This cover protects the control board on the side of a prosthesis's forearm and takes the pull of its wires. Datum: middle of the board's underside; x toward the socket, y toward the main plug edge, z outward.
- Board 50 × 34 × 1.6 mm, standing 4 mm off a flat plate that ends at x = −23 and y = 12.5. M2.5 standoffs lie under its holes at (−20.5, 4.5) and (6, 1).
- Five plugs enter at the +y edge, between x = ±24, up to z = 9.
- Two plugs enter at the +x edge and need openings: 12 wide at y = 1.1, up to z = 7.4; 9 wide at y = −11, up to z = 4.8.
- The stop button at (−2, 0) has a 9.6 mm cap with its top at z = 14.1. It must stay easy to press.
- A lamp at (−21, −12) must be visible.
- Fourteen 1 mm wires arrive near x = −27, y = 24.5: eleven in one bundle, three in another. Hold both.
- Indoor use; 10 a year.

Windows, pillars and a wire grip in one thin shell suit powder-printed PA12, and ten a year would not repay a mould. The walls are 1.2 mm thick and stand 0.4 mm off the board's edges. The foot stops 0.2 mm above the plate, so the cover seats on the board and not on the plate.

Two 5.6 mm pillars reach down to the board at the standoffs. Countersunk M2.5 screws through them clamp cover and board together. Two shallow ribs stiffen the roof, whose top at z = 11.5 leaves the button 2.6 mm proud in a 10.4 mm hole. The five plugs share one long window; the other two have their own.

The ear beside the shell has a pocket of 6.3 × 1.8 mm. Eleven wires lie there in two layers, six and five. They go in through a throat 0.9 mm wide, which then takes the other three. The ear alone is not sure to hold them: the five nest between the six, 1.87 mm thick in all, so the pocket squeezes them by only 0.07 mm, and the throat its three by 0.1 mm, while powder printing strays by 0.2 mm or more. A 2.5 mm cable tie is therefore drawn tight round all fourteen, close behind the ear on the plugs' side. The tied bundle is over 4 mm thick and passes neither slot, so a pull along the wires stops at the ear. Between tie and plugs the wires keep a little slack, so that the plugs feel none of it. But the throat is open at the foot, where no plate lies under it, and a pull that way could still draw the wires out sideways. Once they are in, a bead of hot-melt glue therefore closes its mouth over the ear's whole 4.6 mm. To renew a lead, the tie is cut and the glue peeled off.

CAD program (build123d, mm):

```python
"""Board cover. The plugs go in through its windows. Its ear takes eleven wires, and in the throat through which they go in, three more; a cable tie behind it stops their pull, and glue closes the throat"""

from typing import NamedTuple
from build123d import *

X = Vector(1, 0, 0)
Z = Vector(0, 0, 1)
ON_FACE = (Align.CENTER, Align.CENTER, Align.MIN)
PITCH = {2: 0.4, 2.5: 0.45, 3: 0.5, 4: 0.7, 5: 0.8}
CLEARANCE = {2: 2.4, 2.5: 2.9, 3: 3.4, 4: 4.3, 5: 5.5}
SUNK_HEAD = 2.24
DRILL_POINT = 0.3
BOARD_L = 50
BOARD_W = 34
BOARD_T = 1.6
STANDOFF_H = 4
BOARD_HOLES = [(-9.5, -13.5), (13, -13.5), (-20.5, 4.5), (6, 1)]  # the last two also hold the cover
REAR_SOCKETS = {"supply": (1.1, 12, 5.8), "sensors": (-11, 9, 3.2)}  # place, and the width and height of the opening
SOCKET_H, STOP_AT, LAMP_AT = 7.4, (-2, 0), (-21, -12)
STOP_CAP = 9.6
SHELL, SHELL_GAP, LID_TOP, LID_SLOPE, PILLAR_D, LID_RIB = 1.2, 0.4, 11.5, (9.8, 7.8), 5.6, (3, 1.2)
EAR_T, EAR_LEADS, EAR_RIM = 4.6, 24.5, 4
WIRE_GAUGE, WIRE_SQUEEZE, WIRE_ROOM, LOOM_ROWS = 1, 0.1, 0.3, 6  # AWG 26, over its insulation
LOOM_W, LOOM_T = LOOM_ROWS * WIRE_GAUGE + WIRE_ROOM, 2 * (WIRE_GAUGE - WIRE_SQUEEZE)


class Bore(NamedTuple):
    """A hole from the face at which it starts. kind: drilled, reamed or tapped."""
    at: Vector
    along: Vector
    d: float
    depth: float
    kind: str = "drilled"
    through: bool = True
    sink: float = 0

    @property
    def pilot(self):
        return round(self.d - PITCH[self.d], 2) if self.kind == "tapped" else self.d

    @property
    def drilled(self):
        return self.depth + 2 * PITCH[self.d] if self.kind == "tapped" and not self.through else self.depth


def plain(at, along, d, depth):
    return Bore(Vector(at), along, d, depth)


def clear(at, along, screw, depth, sunk=False):
    return Bore(Vector(at), along, CLEARANCE[screw], depth, sink=SUNK_HEAD * screw * sunk)


def drill(*groups):
    for bore in (b for group in groups for b in group):
        mouth = Plane(bore.at, z_dir=bore.along)
        with Locations(mouth):
            Cylinder(bore.d / 2, bore.depth, align=ON_FACE, mode=Mode.SUBTRACT)
            if bore.sink:
                Cone(bore.sink / 2, bore.d / 2, (bore.sink - bore.d) / 2, align=ON_FACE, mode=Mode.SUBTRACT)
            if not bore.through:
                Cylinder(bore.pilot / 2, bore.drilled, align=ON_FACE, mode=Mode.SUBTRACT)
        if not bore.through:
            with Locations(mouth.offset(bore.drilled)):
                Cone(bore.pilot / 2, 0, DRILL_POINT * bore.pilot, align=ON_FACE, mode=Mode.SUBTRACT)


def slab(xs, ys, zs, mode=Mode.ADD):
    with Locations((min(xs), min(ys), min(zs))):
        Box(*(abs(b - a) for a, b in (xs, ys, zs)), align=Align.MIN, mode=mode)


def rod(at, along, d, length, mode=Mode.ADD):
    with Locations(Plane(at, z_dir=along)):
        Cylinder(d / 2, length, align=ON_FACE, mode=mode)


def both(half):
    return -half, half


def outline(plane, corners):
    """A sketch through corners (u, v) or (u, v, radius)."""
    with BuildSketch(plane) as sketch:
        with BuildLine():
            Polyline([c[:2] for c in corners], close=True)
        make_face()
        for corner in (c for c in corners if len(c) > 2):
            fillet(sketch.vertices().sort_by_distance((*corner[:2], 0))[0], corner[2])
    return sketch.sketch


LID_X, LID_Y, LID_FOOT = BOARD_L / 2 + SHELL_GAP + SHELL, BOARD_W / 2 + SHELL_GAP + SHELL, 0.2 - STANDOFF_H
LID_SCREWS = [clear((x, y, LID_TOP), -Z, 2.5, LID_TOP - BOARD_T, sunk=True) for x, y in BOARD_HOLES[2:]]
EAR_X, EAR_THROAT = -BOARD_L / 2 + 0.8, 3 * WIRE_GAUGE + WIRE_ROOM
EAR_Z = LID_FOOT + EAR_THROAT + LOOM_W / 2


def lid_section(inset):
    half, top = LID_Y - inset, LID_TOP - inset
    return outline(Plane.YZ, [(-half, LID_FOOT), (-half, top - LID_SLOPE[1] + inset / 2, 2), (LID_SLOPE[0] - half - inset / 2, top, 2), (half, top, 2 - inset), (half, LID_FOOT)])


ear, (rib_x, rib_y) = Plane.YZ.offset(EAR_X), BOARD_HOLES[-1]
with BuildPart() as lid:
    extrude(lid_section(0), LID_X, both=True)
    extrude(lid_section(SHELL), LID_X - SHELL, both=True, mode=Mode.SUBTRACT)
    for bore in LID_SCREWS:
        rod(bore.at, -Z, PILLAR_D, bore.depth)
    for xs, ys in (([rib_x + x for x in both(LID_RIB[0] / 2)], (LID_SLOPE[0] - LID_Y, LID_Y - SHELL)), ((rib_x, LID_X), [rib_y + y for y in both(LID_RIB[0] / 2)])):
        slab(xs, ys, (LID_TOP - SHELL - LID_RIB[1], LID_TOP - SHELL / 2))
    extrude(outline(ear, [(LID_Y - SHELL, LID_FOOT), (EAR_LEADS + EAR_RIM, LID_FOOT, 2), (EAR_LEADS + EAR_RIM, LID_TOP, 6), (LID_Y - 4, LID_TOP), (LID_Y - 4, LID_TOP - SHELL), (LID_Y - SHELL, LID_TOP - 3)]), EAR_T, dir=-X)
    slab((-BOARD_L, 0), [EAR_LEADS + y for y in both((WIRE_GAUGE - WIRE_SQUEEZE) / 2)], (LID_FOOT, EAR_Z), Mode.SUBTRACT)
    slab((-BOARD_L, 0), [EAR_LEADS + y for y in both(LOOM_T / 2)], [EAR_Z + z for z in both(LOOM_W / 2)], Mode.SUBTRACT)
    slab(both(-EAR_X), (BOARD_W / 2, LID_Y), (BOARD_T, BOARD_T + SOCKET_H), Mode.SUBTRACT)
    for y, width, height in REAR_SOCKETS.values():
        slab((BOARD_L / 2, LID_X), (y - width / 2, y + width / 2), (BOARD_T - 0.3, BOARD_T + height), Mode.SUBTRACT)
    drill(LID_SCREWS, [plain((*STOP_AT, LID_TOP), -Z, STOP_CAP + 0.8, SHELL), plain((*LAMP_AT, LID_TOP), -Z, 2, LID_TOP - BOARD_T)])

result = lid.part
```
